- Removable cover in an air shower's inner wall, hiding cables and the neighbouring panels' screws. Only a tool may open it.
- It fills a gap 127 x 1828 mm, with a 3 mm seam all round, flush with the wall.
- Datum: middle of the gap, on the wall's face; depths run backward.
- Two M5 standoffs on the centreline, 896.5 above and below; tips 1.21 deep.
- Outer long edge: a seat 24.7 deep.
- Inner long edge: panel flanges 20 deep, from 359 below the middle upward; below them a partition 24.7 deep.
- Screws: M5, with a neck 3.5 in diameter and 6 long under a 12 mm head. They stay with the cover, and push it 10 mm out as they are undone.
- A rubber fin is stuck round the rim, 6 to 14 deep.
- Wiped with 70% isopropanol. 400 a year.

A cover 1.8 m long on two screws would give way when someone leans on it, so its long edges must bear as well. I fold a tray, 121 x 1822, from 1.21 mm galvanised sheet. That thickness on the standoffs brings its face flush.

The outer edge is 24.7 deep and stands on its seat. The inner edge is 20 deep where it meets the panel flanges. It steps to 24.7 from 369 below the middle, 10 mm short of the flanges, and stands on the partition there. The folded rim also gives the rubber fin its seat.

Each screw has a keyhole. The thread enters at 5.2 mm, and the neck then slides 3 mm up into a slot of 3.8. The 5 mm thread cannot pass back through that slot, so it pushes the strip out as the screw is undone.

Laser cutting and a press brake need no dedicated tool. Powder coat takes the wiping; the sheet stays bare round the screws, which earth it.

CAD program (CadQuery, mm):

```python
"""Side strip. Both long edges bear: the outer on the wall's seat, the inner on the panels' flanges and, below them, on the partition."""

import cadquery as cq

LIGHT = 1.21
SHEET = 1.52
DEPTH = 2000
MODULE = DEPTH / 2
RETURN = 58
LONG_R = 3  # inside radius of the long folds
OPENING = MODULE - 2 * RETURN
OPENING_LOW, OPENING_HIGH = 110, 1938
STANDOFF_L, FLANGE_STANDOFF_L = 25, 5
SEAT = LIGHT + STANDOFF_L - SHEET
GAP, SCREW_INSET = 3, 14.5
PANEL_EDGE = SEAT + SHEET - FLANGE_STANDOFF_L
STRIP_EDGE, STRIP_STEP = PANEL_EDGE - LIGHT, 655
PANEL_W = 630
STRIP_W = (OPENING - PANEL_W) / 2 - 2 * GAP
STRIP_SPAN = (OPENING_LOW + GAP, OPENING_HIGH - GAP)
KEYHOLE, KEYHOLE_ENTRY, KEYHOLE_DROP = 3.8, 5.2, 3


def middle(span):
    return (span[0] + span[1]) / 2


def length(span):
    return span[1] - span[0]


def screw_rows(span):
    """Heights of the two rows of screws of an inner panel."""
    return span[0] + SCREW_INSET, span[1] - SCREW_INSET


def block(xs, ys, zs):
    """A block between two values on each axis."""
    return cq.Workplane("XY").box(length(xs), length(ys), length(zs)).translate((middle(xs), middle(ys), middle(zs)))


def pan(w, h, depth, t, side_r):
    """A tray with its face on y = 0 and four edges folded toward +y, relieved at the corners; inside radii are t, but the sides have their own."""
    tray = cq.Workplane("XY")
    root = side_r + 2 * t
    for plane, across, along, r, crossing_r in (("XY", w, h, side_r, t), ("ZY", h, w, t, side_r)):
        half, bend = across / 2, r + t
        channel = (
            cq.Workplane(plane)
            .moveTo(-half, root)
            .vLineTo(bend)
            .tangentArcPoint((bend - half, 0), relative=False)
            .hLineTo(half - bend)
            .tangentArcPoint((half, bend), relative=False)
            .vLineTo(root)
            .hLineTo(half - t)
            .vLineTo(bend)
            .tangentArcPoint((half - bend, t), relative=False)
            .hLineTo(bend - half)
            .tangentArcPoint((t - half, bend), relative=False)
            .vLineTo(root)
            .close()
            .extrude(along / 2 - (crossing_r + 1.5 * t), both=True)
        )
        edges = (
            cq.Workplane(plane)
            .pushPoints([(s * (half - t / 2), (root + depth) / 2) for s in (-1, 1)])
            .rect(t, depth - root)
            .extrude(along / 2 - t - 0.3, both=True)
        )
        tray = tray.union(channel).union(edges)
    return tray


half, end = STRIP_W / 2, length(STRIP_SPAN) / 2 - 2 * GAP
screws = [(0, z - middle(STRIP_SPAN)) for z in screw_rows(STRIP_SPAN)]
slots = (
    cq.Workplane("XZ")
    .pushPoints([(x, z - KEYHOLE_DROP / 2) for x, z in screws])
    .slot2D(KEYHOLE_DROP + KEYHOLE, KEYHOLE, 90)
    .extrude(LIGHT, both=True)
)
entries = (
    cq.Workplane("XZ")
    .pushPoints([(x, z - KEYHOLE_DROP) for x, z in screws])
    .circle(KEYHOLE_ENTRY / 2)
    .extrude(LIGHT, both=True)
)

strip = (
    pan(STRIP_W, length(STRIP_SPAN), STRIP_EDGE, LIGHT, side_r=LONG_R)
    .union(block((half - LIGHT, half), (STRIP_EDGE, SEAT), (-end, end)))
    .union(block((-half, LIGHT - half), (STRIP_EDGE, SEAT), (-end, STRIP_STEP - middle(STRIP_SPAN))))
    .cut(slots)
    .cut(entries)
)

result = strip
```
